- First link of a hand-posed teaching arm, between shoulder and elbow. Students calculate with its length.
- Datum: shoulder axis. The elbow axis is parallel to it, 152.4 mm away.
- An 8 mm pivot passes through at each axis, and the link turns on both.
- One face rubs on a 35 mm wide round-topped block at the shoulder and on a 38 mm round hub at the elbow. The opposite face rubs on a 31.75 mm steel washer at each joint.
- The link must lie level above a base whose top is 20 mm below the shoulder axis.
- Clamping force up to 120 N at the shoulder and 38 N at the elbow. Bending up to 0.96 N m in the plane of swing.
- Mass under 60 g, since friction has to hold it up.
- Rooms dry out in winter.
- Yearly need: 10.

The length must stay true in dry rooms. Oak hardly moves along the grain, so the grain runs lengthwise, and both bores are routed in one set-up to hold 152.4 mm. Oak also gives good friction against wood and steel, so the link needs no linings; its rubbing faces stay free of oil.

The bar is 30 × 11 mm. At 0.96 N m it sees 960 / 1650 = 0.6 MPa, far below what oak carries. It weighs about 42 g.

The eyes are 35 and 38 mm across, matching the block and the hub. The larger has a radius of 19 mm, which clears the base by at least 1 mm when the link lies level. Blends of 12 mm radius join the eyes to the bar.

The bores are 8.3 mm, so the 8 mm pivots stay free when the wood moves. Outer edges are rounded by 1 mm for the hand.

The model, in FreeCAD:

```python
"""Upper arm."""

import math

import FreeCAD as App
import Part
from FreeCAD import Vector

ARM_L = 152.4            # shoulder axis to elbow axis, 6 in
EASE = 1
LEAD_IN = 0.5
HUB_D = 38
BLOCK_W = 35
ARM_W, ARM_T, ARM_BLEND = 30, 11, 12
RUNNING_BORE = 8.3


def end_edges(part):
    """The edges of the two outermost faces along Z."""
    box = part.BoundBox
    return [e for e in part.Edges
            if min(abs(e.CenterOfMass.z - box.ZMin), abs(e.CenterOfMass.z - box.ZMax)) < 0.01]


def blend_points(eye, radius, along, side):
    """Start on the bar, middle and end on the eye of the blend arc between them."""
    y = ARM_W / 2 + ARM_BLEND
    x = math.sqrt((radius + ARM_BLEND) ** 2 - y ** 2)
    centre = eye + Vector(along * x, side * y, 0)
    to_bar = Vector(0, -side, 0)
    to_eye = (eye - centre).normalize()
    to_middle = (to_bar + to_eye).normalize()
    return [centre + d * ARM_BLEND for d in (to_bar, to_middle, to_eye)]


def arm_outline():
    """A straight bar between two eyes, each as round as the piece that it is clamped to."""
    block, hub = Vector(0, 0, 0), Vector(-ARM_L, 0, 0)
    block_top = blend_points(block, BLOCK_W / 2, -1, 1)
    block_low = blend_points(block, BLOCK_W / 2, -1, -1)
    hub_top = blend_points(hub, HUB_D / 2, 1, 1)
    hub_low = blend_points(hub, HUB_D / 2, 1, -1)
    curves = [
        Part.Arc(block_low[2], Vector(BLOCK_W / 2, 0, 0), block_top[2]),
        Part.Arc(*reversed(block_top)),
        Part.LineSegment(block_top[0], hub_top[0]),
        Part.Arc(*hub_top),
        Part.Arc(hub_top[2], Vector(-ARM_L - HUB_D / 2, 0, 0), hub_low[2]),
        Part.Arc(*reversed(hub_low)),
        Part.LineSegment(hub_low[0], block_low[0]),
        Part.Arc(*block_low),
    ]
    return Part.Face(Part.Wire([c.toShape() for c in curves]))


arm = arm_outline().extrude(Vector(0, 0, ARM_T))
arm = arm.makeFillet(EASE, end_edges(arm))

for x in (0, -ARM_L):
    bore = Part.makeCylinder(RUNNING_BORE / 2, ARM_T + 2, Vector(x, 0, -1))
    top = Part.makeCone(RUNNING_BORE / 2, RUNNING_BORE / 2 + LEAD_IN, LEAD_IN,
                        Vector(x, 0, ARM_T - LEAD_IN))
    bottom = Part.makeCone(RUNNING_BORE / 2 + LEAD_IN, RUNNING_BORE / 2, LEAD_IN,
                           Vector(x, 0, 0))
    arm = arm.cut(bore).cut(top).cut(bottom)

result = arm
Part.show(result)
```
